- Fixed half of a door pivot, at the top or bottom edge of a door opening in a 2 mm steel front panel.
- The pivot is a shoulder screw with a 6 mm shoulder and an M5 thread reaching 9.5 mm beyond it. The shoulder's end seats on this part, level with the opening's edge.
- The pivot axis is vertical, 7 mm behind the panel's back face.
- The door weighs about 5 kg, is 723 mm wide, and hangs between two such pivots 490 mm apart.
- If someone leans 200 N on the open door's far edge, each pivot sees about 330 N sideways, and the lower one about 250 N downward.
- It must not reach into the opening. 800 a year.

The thread sets the thickness. The screw reaches 9.5 mm past its shoulder, so 12 mm plate takes all of it and gives the shoulder a firm seat. Panel sheet alone could hold neither.

In plan the part is 32 mm wide and 18 mm deep. Its front edge lies flat on the panel's back for welding, 7 mm ahead of the M5 hole, and 11 mm of metal stands behind the axis. The rear corners are cut off. With the door open, the lower pivot's 330 N pulls square off the panel, about 2 mm above the part, and the 250 N tips it the same way. A 3 mm fillet along the 32 mm edge away from the opening would alone take some 6.5 N m, or about 280 MPa, which is more than S235 bears. So the fillet must also run along both 12 mm ends, which brings it down to about 35 MPa. The edge at the opening stays free of weld.

It is laser-cut from S235, which welds well to the panel. The hole is too narrow to laser-cut in 12 mm plate, so it is drilled 4.2 mm and tapped right through. The through thread makes it symmetrical, so one part serves top and bottom, left and right. It is powder coated with the panel, with the thread masked.

CAD program (FreeCAD, mm):

```python
"""Hinge lug. Its origin is on the pivot's axis, at the lug's underside; the panel's back lies at y = -7, and PIVOT_Y counts from the panel's front."""

import FreeCAD as App
import Part
from FreeCAD import Vector

PANEL_T = 2
PIVOT_Y = 9
LUG_T = 12


def outline(corners):
    points = [Vector(x, y, 0) for x, y in corners]
    return Part.Face(Part.makePolygon(points + points[:1]))


t = LUG_T
hole = 5

lug = outline([(-16, PANEL_T - PIVOT_Y), (16, PANEL_T - PIVOT_Y), (16, 4), (9, 11), (-9, 11), (-16, 4)]).extrude(Vector(0, 0, t))
lug = lug.cut(Part.makeCylinder(hole / 2, t))

result = lug
Part.show(result)
```
